The sealed motor inverter of an electric baggage carrier stands in the open air under the floor, in the corner between an upright and a cross beam. It needs something to be mounted on. Sixty a year.

Positions in mm: x across from the vehicle's middle, y rearward from the front axle, z up.

- Upright: inner face x = 380, y 1,530 to 1,570, z 250 to 420.
- Beam: top face z = 250, same y range.
- Inverter: 4 kg, foot 200 x 150, centred at x = 265, z = 335. It faces the rear, with its foot on the plane y = 1,570.
- Its four holes take M6 screws on 184 x 134; the screws reach 8 past the foot.
- A battery slides past in front of y = 1,530.
- Shocks of 3 g; spray and salt.
- The inverter must come off from the rear alone.

Since only the rear is reachable, the screws need threads in the mounting itself, not loose nuts behind it. That sets the thickness: 6 mm of S235 gives an M6 screw six turns, and its tip stands only 2 mm out in front.

The plate is 230 x 170 mm. It reaches from the upright's face at x = 380 to x = 150 and from the beam's top at z = 250 up to z = 420, so two full edges can be welded, one to each member. The foot has 15 mm of plate on either side and 10 mm above and below. At 3 g the inverter pulls with 4 x 9.81 x 3 = 118 N, which is little for two such welds.

It is laser cut, and the four holes are then drilled and tapped in a jig. Its rear face is flush with upright and beam at y = 1,570. Powder coat goes on after welding, with the threads masked.

The part in OpenSCAD (millimetres):

```openscad
// Inverter plate. Welded in the corner of upright and beam.
//
// The origin is the middle of the inverter's foot, at x = 265, y = 1570, z = 335 in the vehicle.
// Here x points toward the vehicle's middle, y up and z to the rear; the plate's rear face lies on z = 0.

$fn = 96;
eps = 0.01;

SIDES = [1, -1];  // either way from the middle

function grid(du, dv, u = 0, v = 0) =
    [for (a = SIDES, b = SIDES) [u + a * du / 2, v + b * dv / 2]];

RAIL = [40, 80, 3];
HALF = 20;
RAIL_X = 400;
RAIL_Z = 420;
SUB_Z = 190;
BATTERY_BEAM_Z = SUB_Z + HALF;
INVERTER_AT = [265, 335];
INVERTER_HOLES = grid(184, 134);
INVERTER_PLATE_T = 6;

module rectangle(u0, u1, v0, v1, r = 0) {
    offset(r = r) offset(delta = -r)
        translate([u0, v0]) square([u1 - u0, v1 - v0]);
}

module block(x0, x1, y0, y1, z0, z1, r = 0) {
    translate([0, 0, z0])
        linear_extrude(height = z1 - z0)
            rectangle(x0, x1, y0, y1, r);
}

module rods(d, spots, low, high) {
    for (p = spots)
        translate([p[0], p[1], low])
            cylinder(d = d, h = high - low);
}

z = INVERTER_AT[1];
half = RAIL_X - HALF - INVERTER_AT[0];

difference() {
    block(-half, half, BATTERY_BEAM_Z + RAIL[1] / 2 - z, RAIL_Z - z, -INVERTER_PLATE_T, 0, 3);
    rods(6, INVERTER_HOLES, -INVERTER_PLATE_T - eps, eps);
}
```
